- Middle section of a mini servo's case, carrying motor, sensor and lower gear seats.
- Datum: case bottom z=0; x from mid-length towards the output; axes at y=0.
- Covers meet it at z=6.7 and 19.4, outline 29.2 × 13.9; 1.5 mm screws pass at x=±12.95, y=±5.3.
- Motor from below: x=−5.2, Ø12, face z=17.2, front bush Ø4, locating hole Ø1.2 at y=3.8, pinion up to z=19.15.
- Output bearing: x=8.3, Ø8, z=15.5–18, 135 N.
- Ø2.5 bushes: x=1.1, z=17.6–19.6; x=−5.4, z=19.35–20.35, flange Ø3.2 in its top 0.2.
- Ø11 wheel round x=1.1, z=18.3–19, its hub hollow, Ø6.5 up to z=19.65, to stand over the bush's boss; it comes down 1.1 nearer the output, then slides home.
- Output fin, 1.2 wide, radius 5.15, above z=18.4: stop it at ±90° from +x against 0.71 N·m.
- Sensor: x=8.3, face z=10.6, Ø5 bush; body Ø9, 3.2 high, with a key 6.7 wide towards the end wall, which the screw posts keep from turning.
- Board top z=2.9, notches at x=5.5, y=±5.4.
- −10 to 50 °C, dust, splashes.
- 50,000 a year.

One moulding holds every lower seat, so their spacing doesn't depend on a joint. PA6-GF30 gives thin walls the stiffness they need, and at 50,000 a year a mould with corrected seat pins pays.

The awkward spot is x=−5.4, where a bush sits right above the motor's pinion. A bridge carries it, open on the output side so that the wheel can slide under. The pinion's pocket is cored from below and the gear deck from above, so the bridge needs no slide in the mould.

The deck is 0.9 thick. The bearing's housing hangs under it with a 0.8 wall, tied to the end wall by a 3 mm web and to the side walls by 1.2 ribs. Those ribs run on as legs, and their pegs locate the board.

At the stops the fin pushes with about 154 N (0.71 N·m at 4.6 mm). The two ribs stand against the side walls, each with a 3 mm tail. A peg in the motor's hole fixes its angle.

The model, in FreeCAD:

```python
"""Middle case."""

import math

import FreeCAD as App
import Part
from FreeCAD import Vector

CASE_L = 29.2
CASE_W = 13.9
CORNER_R = 0.7
EDGE_R = 0.2
SEAM_BREAK = 0.1
LOW_SEAM, TOP_SEAM = 6.7, 19.4
WALL, DRAFT = 0.8, 0.5
RIM_H, RIM_T, RIM_PLAY, RIM_DRAFT = 0.8, 0.7, 0.1, 3
REGISTER_PLAY = 0.02  # of the upper rim, which sets the cover's seats over the deck's
PRESS = 0.03
SLIP = 0.02
LEAD_IN, FLARE, INSIDE_R = 0.3, 0.15, 0.3  # a seat's mouth: depth and widening on the radius; inside corners
SCREW_X = 12.95
SCREW_Y = 5.3
SCREW_HOLE_D = 1.7
POST_R = 1.65
COVER_POST_R = 1.55
CORNER_PATCH = 8  # a square that takes in a screw post and the corner behind it
SCREWS = [(sx * SCREW_X, sy * SCREW_Y) for sx in (-1, 1) for sy in (-1, 1)]
OUTPUT_X = 8.3


class Gear:
    def __init__(self, module, teeth, tip_d, z0):
        self.module = module
        self.teeth = teeth
        self.tip_d = tip_d
        self.z0 = z0  # underside of the teeth above the case bottom


class Bearing:
    def __init__(self, outside, z):
        self.outside = outside
        self.z = z  # underside above the case bottom


def centres(driver, driven):
    return driver.module * (driver.teeth + driven.teeth) / 2


BOARD_Z, BOARD_T, INSULATOR_T, MOTOR_L, DECK_T = 2.1, 0.8, 0.3, 14, 0.9
MOTOR_FACE_Z = BOARD_Z + BOARD_T + INSULATOR_T + MOTOR_L
DECK_Z = MOTOR_FACE_Z + DECK_T
MOTOR_PINION = Gear(0.2, 9, 2.34, 18.05)
FIRST_WHEEL = Gear(0.2, 54, 11.02, 18.3)
SECOND_WHEEL = Gear(0.2, 52, 10.64, 20.4)
SECOND_PINION = Gear(0.25, 9, 2.93, 21.3)
THIRD_WHEEL = Gear(0.25, 43, 11.02, 21.6)
THIRD_PINION = Gear(0.4, 11, 5.46, 23.6)
OUTPUT_WHEEL = Gear(0.4, 25, 10.46, 23.9)
CENTRE_X = OUTPUT_X - centres(THIRD_PINION, OUTPUT_WHEEL)
SECOND_X = CENTRE_X - centres(SECOND_PINION, THIRD_WHEEL)
MOTOR_X = CENTRE_X - centres(MOTOR_PINION, FIRST_WHEEL)
END_PLAY = 0.05  # under each gear
GEAR_GAP = 0.2
FIRST_GEAR_SIDESTEP = 1.1  # it goes down beside the bridge and slides under
CENTRE_PIN_Z = 17.6
BUSH_D = 2.5
BUSH_PRESS = 0.02
JOURNAL_BUSH_L = 1
BUSH_FLANGE_T = 0.2
SECOND_THRUST_Z = SECOND_WHEEL.z0 - END_PLAY
PIN_BOSS_D, CENTRE_BOSS_Z = BUSH_D + 2 * WALL, 19.5
BRIDGE_D, BRIDGE_EYE_D, BRIDGE_SHUT_OFF = 5.8, 4, 3
BRIDGE_UNDER_Z, BRIDGE_TOP_Z = SECOND_THRUST_Z - JOURNAL_BUSH_L, SECOND_THRUST_Z - BUSH_FLANGE_T
LOWER_BEARING = Bearing(8, 15.5)
STOP_FIN_W = 1.2
STOP_RIB_L, STOP_RIB_Y0, STOP_RIB_Y1, STOP_RIB_Z, STOP_TAIL_L = 3.5, 3.8, 6.05, 21.2, 3
MOTOR_D = 12
MOTOR_BUSH_D = 4
MOTOR_KEY_Y = 3.8
MOTOR_PEG_D = 1.1
MOTOR_PEG_L = 0.7
GLUE_GAP = 0.15  # on the diameter
CRADLE_D, CRADLE_Z, CRADLE_GAP, CRADLE_FOOT = CASE_W, 10, 5, 9.6
POT_FACE_Z = 10.6
POT_BUSH_D = 5
TUBE_BORE_D, TUBE_D = POT_BUSH_D + 2 * GLUE_GAP, 7.3  # room for glue: the sensor is centred by its coupling to the output shaft before the glue sets
SEAT_WEB_W = 3  # ties the lower bearing's seat to the end wall
LEG_X, LEG_T, LEG_Y0, LEG_Y1 = 5.5, 1.2, 4.2, 6
PEG_Y = 5.4
PEG_D = 0.85
PEG_L = 0.7


def lean(height, draft=DRAFT):
    """How far a drafted wall leans in over that height."""
    return height * math.tan(math.radians(draft))


def closed_wire(segments, z):
    """A wire at height z through lines (two points) and arcs (three points)."""
    edges = []
    for segment in segments:
        points = [Vector(x, y, z) for x, y in segment]
        curve = Part.Arc(*points) if len(points) == 3 else Part.LineSegment(*points)
        edges.append(curve.toShape())
    return Part.Wire(edges)


def rectangle(length, width, z, at=(0, 0), r=0):
    """A rectangle centred on a point, with rounded corners if they have a radius."""
    x0, x1 = at[0] - length / 2, at[0] + length / 2
    y0, y1 = at[1] - width / 2, at[1] + width / 2
    if not r:
        return Part.makePolygon([Vector(x, y, z) for x, y in ((x0, y0), (x1, y0), (x1, y1), (x0, y1), (x0, y0))])
    s = r * (1 - math.sqrt(0.5))
    return closed_wire([
        ((x0 + r, y0), (x1 - r, y0)),
        ((x1 - r, y0), (x1 - s, y0 + s), (x1, y0 + r)),
        ((x1, y0 + r), (x1, y1 - r)),
        ((x1, y1 - r), (x1 - s, y1 - s), (x1 - r, y1)),
        ((x1 - r, y1), (x0 + r, y1)),
        ((x0 + r, y1), (x0 + s, y1 - s), (x0, y1 - r)),
        ((x0, y1 - r), (x0, y0 + r)),
        ((x0, y0 + r), (x0 + s, y0 + s), (x0 + r, y0))], z)


def block(length, width, z0, z1, at=(0, 0), r=0, draft=DRAFT):
    """A block that narrows from z0 to z1, or widens if the draft is negative."""
    inset = lean(abs(z1 - z0), draft)
    foot = rectangle(length, width, z0, at, r)
    end = rectangle(length - 2 * inset, width - 2 * inset, z1, at, r - inset if r else 0)
    return Part.makeLoft([foot, end], True, True)


def disc(d, z0, z1, x, draft=DRAFT):
    """A round boss that narrows from z0 to z1, or widens if the draft is negative."""
    height = abs(z1 - z0)
    return Part.makeCone(d / 2, d / 2 - lean(height, draft), height, Vector(x, 0, z0), Vector(0, 0, 1 if z1 > z0 else -1))


def corners(r, z0, z1, draft=DRAFT):
    """Four patches that lie round the screws at radius r and run out past the case's corners, the left two first."""
    x, y = SCREW_X - r + CORNER_PATCH / 2, SCREW_Y - r + CORNER_PATCH / 2
    return [block(CORNER_PATCH, CORNER_PATCH, z0, z1, (sx * x, sy * y), r, -draft) for sx in (-1, 1) for sy in (-1, 1)]


def edges_at(shape, z):
    return [edge for edge in shape.Edges if all(abs(v.Z - z) < 1e-3 for v in edge.Vertexes)]


def turned(points):
    """A half section through (radius, z) points, revolved about z."""
    outline = [Vector(r, 0, z) for r, z in points]
    return Part.Face(Part.makePolygon(outline + outline[:1])).revolve(Vector(0, 0, 0), Vector(0, 0, 1), 360)


def bush_seat(mouth, floor):
    """The bore for a bush, with a lead-in at its mouth."""
    r, inward = (BUSH_D - BUSH_PRESS) / 2, 1 if floor > mouth else -1
    return turned([(0, mouth), (r + FLARE / 2, mouth), (r, mouth + inward * FLARE), (r, floor), (0, floor)])


def pinion_pocket():
    """The room under the bridge for the motor's bush and pinion."""
    foot_r = (MOTOR_BUSH_D + SLIP) / 2
    top_r = foot_r - lean(BRIDGE_UNDER_Z - DECK_Z, BRIDGE_SHUT_OFF)
    return turned([
        (0, MOTOR_FACE_Z), (foot_r + FLARE, MOTOR_FACE_Z), (foot_r, MOTOR_FACE_Z + FLARE), (foot_r, DECK_Z),
        (top_r, BRIDGE_UNDER_Z), (0, BRIDGE_UNDER_Z)])


def peg(d, z, length):
    """A peg that hangs from z, with a tapered tip."""
    return turned([(0, z), (d / 2, z), (d / 2, z - length + LEAD_IN), (d / 2 - FLARE, z - length), (0, z - length)])


# The first wheel's centre in place and on its way there, and the radius it needs
wheel_x0, wheel_x1 = CENTRE_X, CENTRE_X + FIRST_GEAR_SIDESTEP - GEAR_GAP / 2
wheel_room_r = FIRST_WHEEL.tip_d / 2 + GEAR_GAP


def wheel_room(top):
    """What the first wheel sweeps, in place and on its way there, widening from the deck to the top."""
    wires = []
    for z in (DECK_Z, top):
        r = wheel_room_r + lean(z - DECK_Z)
        wires.append(closed_wire([
            ((wheel_x0, -r), (wheel_x1, -r)),
            ((wheel_x1, -r), (wheel_x1 + r, 0), (wheel_x1, r)),
            ((wheel_x1, r), (wheel_x0, r)),
            ((wheel_x0, r), (wheel_x0 - r, 0), (wheel_x0, -r))], z))
    return Part.makeLoft(wires, True, True)


post_foot_z, rim_top_z, board_top_z = LOW_SEAM + RIM_H + RIM_PLAY, TOP_SEAM + RIM_H, BOARD_Z + BOARD_T
rim_post_r, deck_r = COVER_POST_R + REGISTER_PLAY, CASE_W / 2 - WALL - RIM_T


def deck_outline(z):
    """The plan of the sunk deck at height z; it widens upwards."""
    grow = lean(z - DECK_Z)
    half_w, wheel_r, post_r = deck_r + grow, wheel_room_r + grow, rim_post_r + RIM_T - grow
    end_x, post_x, post_y = -CASE_L / 2 + WALL + RIM_T - grow, -SCREW_X + post_r, SCREW_Y - post_r
    reach = math.sqrt(wheel_r ** 2 - half_w ** 2)
    middle = (math.atan2(half_w, reach) + math.pi / 2) / 2
    mx, my = wheel_r * math.cos(middle), wheel_r * math.sin(middle)
    k = post_r * math.sqrt(0.5)
    side = [
        ((OUTPUT_X, half_w), (wheel_x1 + reach, half_w)),
        ((wheel_x1 + reach, half_w), (wheel_x1 + mx, my), (wheel_x1, wheel_r)),
        ((wheel_x1, wheel_r), (wheel_x0, wheel_r)),
        ((wheel_x0, wheel_r), (wheel_x0 - mx, my), (wheel_x0 - reach, half_w)),
        ((wheel_x0 - reach, half_w), (post_x, half_w)),
        ((post_x, half_w), (post_x, SCREW_Y)),
        ((post_x, SCREW_Y), (-SCREW_X + k, SCREW_Y - k), (-SCREW_X, post_y)),
        ((-SCREW_X, post_y), (end_x, post_y))]
    other_side = [[(x, -y) for x, y in reversed(segment)] for segment in reversed(side)]
    left_end = [((end_x, post_y), (end_x, -post_y))]
    round_end = [((OUTPUT_X, -half_w), (OUTPUT_X + half_w, 0), (OUTPUT_X, half_w))]
    return closed_wire(side + left_end + other_side + round_end, z)


case = block(CASE_L, CASE_W, LOW_SEAM, TOP_SEAM, r=CORNER_R)
case = case.makeChamfer(SEAM_BREAK, edges_at(case, TOP_SEAM))

# Rim that locates the top cover; it ends against the two posts beside the output
rim_x0, rim_x1 = -CASE_L / 2 + WALL + REGISTER_PLAY, SCREW_X - rim_post_r
rim = block(rim_x1 - rim_x0, CASE_W - 2 * (WALL + REGISTER_PLAY), TOP_SEAM, rim_top_z, ((rim_x0 + rim_x1) / 2, 0), draft=RIM_DRAFT)
rim = rim.cut(corners(rim_post_r, TOP_SEAM, rim_top_z, RIM_DRAFT)[:2])
case = case.fuse(rim).removeSplitter()

# Sunk gear deck, round where the stop fin swings and scooped for the first wheel
case = case.cut(Part.makeLoft([deck_outline(DECK_Z), deck_outline(rim_top_z)], True, True)).removeSplitter()
case = case.makeFillet(EDGE_R, edges_at(case, DECK_Z))

# Room for motor and sensor, with a recess under each screw post and a lead-in on the two beside the sensor
room_l, room_w = CASE_L - 2 * WALL, CASE_W - 2 * WALL
case = case.cut(block(room_l, room_w, LOW_SEAM, post_foot_z, r=INSIDE_R))
room = block(room_l, room_w, LOW_SEAM, MOTOR_FACE_Z).cut(corners(POST_R, LOW_SEAM, MOTOR_FACE_Z))
case = case.cut(room).removeSplitter()
lead_x, lead_y = SCREW_X - POST_R, SCREW_Y - POST_R + LEAD_IN
lead_top_y = lead_y - 2 * LEAD_IN / math.tan(math.radians(60))
lead_in = Part.Face(Part.makePolygon([
    Vector(lead_x, -lead_y, post_foot_z), Vector(lead_x, lead_y, post_foot_z),
    Vector(lead_x, lead_top_y, post_foot_z + 2 * LEAD_IN), Vector(lead_x, -lead_top_y, post_foot_z + 2 * LEAD_IN),
    Vector(lead_x, -lead_y, post_foot_z)]))
case = case.cut(lead_in.extrude(Vector(CASE_L / 2 - WALL - lead_x, 0, 0))).removeSplitter()

# Motor cradle with its peg
cradle = disc(CRADLE_D, MOTOR_FACE_Z, CRADLE_Z, MOTOR_X)
cradle = cradle.fuse(block(CRADLE_FOOT, CASE_W - WALL, MOTOR_FACE_Z, CRADLE_Z, (MOTOR_X, 0)))
cradle = cradle.cut(disc(MOTOR_D + GLUE_GAP, MOTOR_FACE_Z, CRADLE_Z, MOTOR_X, -DRAFT))
cradle = cradle.cut(block(CRADLE_GAP, 2 * CASE_W, MOTOR_FACE_Z, CRADLE_Z, (MOTOR_X, 0), draft=-DRAFT))
motor_peg = peg(MOTOR_PEG_D, MOTOR_FACE_Z, MOTOR_PEG_L).translated(Vector(MOTOR_X, MOTOR_KEY_Y, 0))
case = case.fuse(cradle.Solids + [motor_peg]).removeSplitter()

# Housing of the lower bearing, tied to three walls, and the sensor tube
housing_z, web_l = LOWER_BEARING.z - WALL, CASE_L / 2 - WALL / 2 - OUTPUT_X
housing = disc(LOWER_BEARING.outside + 2 * WALL, MOTOR_FACE_Z, housing_z, OUTPUT_X).fuse([
    block(web_l, SEAT_WEB_W, MOTOR_FACE_Z, housing_z, (OUTPUT_X + web_l / 2, 0)),
    block(LEG_T, CASE_W - WALL, MOTOR_FACE_Z, housing_z, (LEG_X, 0))])
case = case.fuse(housing).removeSplitter()
case = case.fuse(disc(TUBE_D, MOTOR_FACE_Z, POT_FACE_Z, OUTPUT_X)).removeSplitter()

# A rib on each side wall runs on past the seam as a leg for the board, and ends in a peg
for y1, z in (((CASE_W - WALL) / 2, LOW_SEAM), (LEG_Y1, board_top_z)):
    legs = [block(LEG_T, y1 - LEG_Y0, MOTOR_FACE_Z, z, (LEG_X, side * (LEG_Y0 + y1) / 2)) for side in (-1, 1)]
    case = case.fuse(legs).removeSplitter()
case = case.fuse([peg(PEG_D, board_top_z, PEG_L).translated(Vector(LEG_X, y, 0)) for y in (PEG_Y, -PEG_Y)]).removeSplitter()

# Bridge over the motor pinion, and the boss of the centre pin, each with the seat of a bush
bridge = disc(BRIDGE_D, DECK_Z, BRIDGE_TOP_Z, MOTOR_X).cut(wheel_room(BRIDGE_TOP_Z))
case = case.fuse([
    bridge,
    disc(BRIDGE_EYE_D, BRIDGE_UNDER_Z, BRIDGE_TOP_Z, SECOND_X),
    disc(PIN_BOSS_D, DECK_Z, CENTRE_BOSS_Z, CENTRE_X)]).removeSplitter()
case = case.cut(pinion_pocket().translated(Vector(MOTOR_X, 0, 0)))
for x, mouth, floor in ((SECOND_X, BRIDGE_TOP_Z, BRIDGE_UNDER_Z), (CENTRE_X, CENTRE_BOSS_Z, CENTRE_PIN_Z)):
    case = case.cut(bush_seat(mouth, floor).translated(Vector(x, 0, 0)))

# Two stop ribs, hollowed to clear the first wheel, each with a tail along the rim that takes the pull
stop_x = OUTPUT_X - STOP_FIN_W / 2 + lean(OUTPUT_WHEEL.z0 - DECK_Z)
for side in (-1, 1):
    rib = block(
        STOP_RIB_L, STOP_RIB_Y1 - STOP_RIB_Y0, DECK_Z, STOP_RIB_Z,
        (stop_x - STOP_RIB_L / 2, side * (STOP_RIB_Y0 + STOP_RIB_Y1) / 2))
    tail = block(
        STOP_RIB_L + STOP_TAIL_L, STOP_RIB_Y1 - deck_r, DECK_Z, STOP_RIB_Z,
        (stop_x + (STOP_TAIL_L - STOP_RIB_L) / 2, side * (deck_r + STOP_RIB_Y1) / 2))
    stop = rib.fuse(tail).removeSplitter().cut(wheel_room(STOP_RIB_Z))
    case = case.fuse(stop).removeSplitter()

# Bore of the tube, seat of the lower bearing and its way in between the ribs, screw holes
seat_r, bore_r = (LOWER_BEARING.outside - PRESS) / 2, TUBE_BORE_D / 2
bore = turned([
    (0, POT_FACE_Z), (bore_r + FLARE, POT_FACE_Z), (bore_r, POT_FACE_Z + LEAD_IN), (bore_r - lean(LOWER_BEARING.z - POT_FACE_Z), LOWER_BEARING.z),
    (seat_r, LOWER_BEARING.z), (seat_r, DECK_Z - LEAD_IN), (seat_r + FLARE, DECK_Z),
    (seat_r + FLARE + lean(STOP_RIB_Z - DECK_Z), STOP_RIB_Z), (0, STOP_RIB_Z)])
case = case.cut(bore.translated(Vector(OUTPUT_X, 0, 0)))
case = case.cut([Part.makeCylinder(SCREW_HOLE_D / 2, TOP_SEAM - post_foot_z, Vector(x, y, post_foot_z)) for x, y in SCREWS])

result = case.removeSplitter()
Part.show(result)
```
